Each curved door of a robot's body has one of these across its top and one across its foot, to hold its shape and hang it. Radii are from the body's axis, angles from the door's middle.
- Door skin: 1.5 mm aluminium sheet, inside radius 158.5 mm, out to ±44.3°; the rib is joined to it.
- Hinge: 5 mm pin at radius 151 mm, −39°, in a flanged plastic bush, 7 mm outside and 5 mm long.
- Post behind the free edge: 16 mm wide, face at radius 136.3 mm, 40.5°. A bumped door must land on it after 2.5 mm, with up to 55 N a rib.
- A 16 mm finger hole in the roof at radius 148 mm, 30°. A finger put through it must push the door outwards off an 18 N magnet.
- Doors hinge on the left or the right, and their free edges meet in pairs, with 4 mm between the two skins.
- 160 a year.

A flat arc cut from 6 mm plate gives the skin a true edge to sit on, and 6 mm takes the whole 5 mm bush. It is laser-cut from 5052-H32, which welds well to an aluminium skin, and only the bush's seat is reamed.

The arc lies between radii 144 and 158.5 mm and runs from −42° to 44°, where the skin's free edge is to end too. At the hinge that leaves 3.5 mm of metal inside the 7 mm hole and 4 mm outside it.

Near the free edge a pad 12 mm wide reaches in to radius 138.8 mm. That is 2.5 mm from the post, so the rib and not the thin skin takes the landing when one door is hit. A blow on the seam between two free edges swings both doors in, and each skin's end then moves 2.3 mm towards the other before the pads land. In a 4 mm seam it has only 2 mm, so skins out to 44.3° meet first. The skin's designer is therefore asked to cut the free edge back 0.8 mm, to 44°, flush with the rib's end. Each skin's end then has 2.8 mm for its 2.3 mm, which leaves 0.5 mm for play in the hinge and for the tolerance of rolled and welded sheet. One skin serves both hands, so both its ends are to be cut alike, and the seams between the doors open from 4 to 5.6 mm.

The finger notch is 16 mm across but centred at 144.5 mm, 3.5 mm further in than the roof's hole. A finger coming down therefore meets the notch's outer wall and pushes the door out.

The bush's seat has a lead-in on both faces, so the same rib turned over serves the other hand.

CAD program (build123d, mm):

```python
"""Door rib."""

import math
from build123d import *

SKIN_T = 1.5
BUFFER_L = 15
BODY_D = 320
DOOR_R = BODY_D / 2 - SKIN_T
RIB_R, RIB_T, RIB_SPAN, HINGE_R, HINGE_ANGLE = 144, 6, 44, 151, -39
COLUMN_ANGLE = 40.5
MAGNET_H = 5
STRIKE_T = 2
COLUMN_FACE = DOOR_R - 0.2 - BUFFER_L - MAGNET_H - STRIKE_T
DOOR_TRAVEL, RIB_PAD = 2.5, 12  # a bumped door trips its switch, then lands with a pad of each rib on the column
FINGER_R, FINGER_ANGLE, FINGER_D, FINGER_PUSH = 148, 30, 16, 3.5  # a finger through the roof pushes the door off its magnet
LEAD_IN = 0.5
LOW = (Align.CENTER, Align.CENTER, Align.MIN)
CUT = Mode.SUBTRACT


def polar(r, angle):
    return r * math.cos(math.radians(angle)), r * math.sin(math.radians(angle))


def on_top(points, z):
    return [Pos(x, y, z) for x, y in points]


def from_below(points, z):
    return [Pos(x, y, z) * Rot(180, 0, 0) for x, y in points]


def rod(d, z0, z1, at=((0, 0),), mode=Mode.ADD):
    with Locations(*on_top(at, z0)):
        Cylinder(d / 2, z1 - z0, align=LOW, mode=mode)


def block(x, y, z, mode=Mode.ADD):
    with Locations((sum(x) / 2, sum(y) / 2, sum(z) / 2)):
        Box(abs(x[1] - x[0]), abs(y[1] - y[0]), abs(z[1] - z[0]), mode=mode)


def both(size):
    return -size / 2, size / 2


def half_section(points):
    """A face in XZ through points (diameter, z)."""
    return Face(Wire.make_polygon([(d / 2, 0, z) for d, z in points]))


def sink(places, rows):
    """Round holes through rows (diameter, depth)."""
    rows = [(0, rows[0][1]), *rows] + [(0, rows[-1][1])] * bool(rows[-1][0])
    cutter = Solid.revolve(half_section([(d, -depth) for d, depth in rows]), 360, Axis.Z)
    with Locations(*places):
        add(cutter, mode=CUT)


def seat(places, d, depth):
    sink(places, [(d + 2 * LEAD_IN, 0), (d, LEAD_IN), (d, depth)])


def shape(points, plane=Plane.XY):
    return Face(Wire.make_polygon([plane.from_local_coords(tuple(p)) for p in points]))


def arc_section(r0, r1, z0, z1, start):
    return shape([(r0, z0), (r1, z0), (r1, z1), (r0, z1)], Plane.XZ).rotate(Axis.Z, start)


HINGE = polar(HINGE_R, HINGE_ANGLE)

with BuildPart() as rib:
    revolve(arc_section(RIB_R, DOOR_R, 0, RIB_T, HINGE_ANGLE - 3), Axis.Z, RIB_SPAN - HINGE_ANGLE + 3)
    with Locations(Rot(0, 0, COLUMN_ANGLE)):
        block((COLUMN_FACE + DOOR_TRAVEL, RIB_R + 2), both(RIB_PAD), (0, RIB_T))
    rod(FINGER_D, 0, RIB_T, [polar(FINGER_R - FINGER_PUSH, FINGER_ANGLE)], CUT)
    seat(on_top([HINGE], RIB_T), 7, RIB_T)
    seat(from_below([HINGE], 0), 7, RIB_T)

result = rib.part
```
